A lithium-ion cell lies across the hips of a toy robot in an open cradle, and something must keep it there when the toy is dropped. Origin at the cell's centre, x along the cell, cradle toward +y, mm.

- Cell pack: 18.6 across, 68 to 70 long, 46 g. Its wires run down one end and leave sideways; it may lie turned to any angle.
- A foam pad, 64 × 10 and 3 thick, goes between, pressed to 2.
- Two bosses for 2.6 × 8 screws end at y = 0, x ±43.
- Posts of the outer shell stand at x ±27 with their tips at y −13.05.
- A circuit board's edge runs at z +12.
- A 0.75 m fall stopped in about 4 mm gives some 190 g, or 85 N from the cell.
- It must not feed a fire if the cell overheats. Build rate: 50,000 a year.

A part that must not feed a fire can't be ordinary ABS, so the clamp is injection moulded in flame-retardant PC-ABS, which is also tougher in a fall.

It is a shallow trough, 16 mm wide with 1.6 mm walls. The roof's inner face is 11.3 mm from the cell's axis, which presses the 3 mm foam to 2 mm. The roof's back lies at y −12.9, 0.15 mm from the posts. In a hard fall it bends that far and then rests on them.

Stop ribs at each end stand 70.5 mm apart, so the longest pack has 0.5 mm to spare. The end walls are 1.5 mm further out, which leaves room for the wires beside the rib however the cell is turned. The sides are open below the roof, so the wires can leave. Feet 2.6 mm thick take the screws, and gussets tie them to the end walls, where the load would otherwise bend the corner.

CAD program (build123d, mm):

```python
"""Cell clamp. A trough over the cell; y = 0 is the face of its feet, and the cell lies along x."""

import math
from build123d import *

DRAFT = 0.6
SLOPE = math.tan(math.radians(DRAFT))
RIB = 1.2
BIG_HOLE = 2.9
CELL_D = 18.6
CELL_ROOM, CELL_WIRE_ROOM = 70.5, 1.5  # between the clamp's stop ribs, and beside these at each end
CLAMP_SCREW_X, CLAMP_W, CLAMP_T, CLAMP_FOOT_W, CLAMP_FOOT_T = 43, 16, 1.6, 12, 2.6
FOAM_SET = 2


def across(y):
    """The sketch plane (x, z) at y; it extrudes toward -y."""
    return Plane.XZ.offset(-y)


def block(x0, x1, z0, z1, tip, root):
    """A rib or core along y, of these sizes at its tip, with draft toward its root."""
    more = SLOPE * abs(root - tip)
    with BuildPart() as rib:
        with BuildSketch(Plane.YZ.offset(min(x0, x1) - 5)):
            Polygon((tip, z0), (root, z0 - more), (root, z1 + more), (tip, z1), align=None)
        extrude(amount=abs(x1 - x0) + 10, dir=(1, 0, 0))
        with BuildSketch(Plane.XY.offset(z0 - 5)):
            Polygon((min(x0, x1), tip), (min(x0, x1) - more, root), (max(x0, x1) + more, root), (max(x0, x1), tip), align=None)
        extrude(amount=z1 - z0 + 10, dir=(0, 0, 1), mode=Mode.INTERSECT)
    return rib.part


def clamp_sides():
    """The cut that opens the clamp's sides over the cell; the cell's wires leave through it."""
    length = CELL_ROOM / 2 + CELL_WIRE_ROOM + 0.05
    return block(-length, length, -CLAMP_W, CLAMP_W, -CELL_D / 2 + 1.8, 1)


length, half, roof = CELL_ROOM / 2 + CELL_WIRE_ROOM, CLAMP_W / 2, CELL_D / 2 + FOAM_SET
with BuildPart() as clamp:
    add(block(-length - CLAMP_T, length + CLAMP_T, -half, half, -roof - CLAMP_T, 0))
    with BuildSketch(across(0)):
        SlotCenterToCenter(2 * CLAMP_SCREW_X, CLAMP_FOOT_W)
        with Locations((-CLAMP_SCREW_X, 0), (CLAMP_SCREW_X, 0)):
            Circle(BIG_HOLE / 2, mode=Mode.SUBTRACT)
    extrude(amount=CLAMP_FOOT_T)
    with BuildPart():  # gussets from the end walls to the feet
        with BuildSketch(Plane.XY):
            Polygon((-CLAMP_SCREW_X - 2, -CLAMP_FOOT_T), (-length - 1, -roof), (length + 1, -roof), (CLAMP_SCREW_X + 2, -CLAMP_FOOT_T), align=None)
        extrude(amount=half, both=True)
        webs = [block(-50, 50, z - RIB / 2, z + RIB / 2, -roof, 0) for z in (RIB - CLAMP_FOOT_W / 2, CLAMP_FOOT_W / 2 - RIB)]
        add(Compound(webs), mode=Mode.INTERSECT)
    add(block(-length, length, CLAMP_T - half, half - CLAMP_T, -roof, 1), mode=Mode.SUBTRACT)
    add(clamp_sides(), mode=Mode.SUBTRACT)
    with BuildPart():  # a stop rib at each end, with a lead-in; the wires lie beside it however the cell is turned
        with BuildSketch(Plane.XY):
            stop = CELL_ROOM / 2
            Polygon((stop, -roof - 0.5), (length + 0.5, -roof - 0.5), (length + 0.5, -0.2), (length, -0.2), (stop + 0.1, -3), align=None)
            mirror(about=Plane.YZ)
        extrude(amount=half, both=True)
        add(block(-50, 50, -RIB / 2, RIB / 2, 0, -roof - 1), mode=Mode.INTERSECT)

result = clamp.part
```
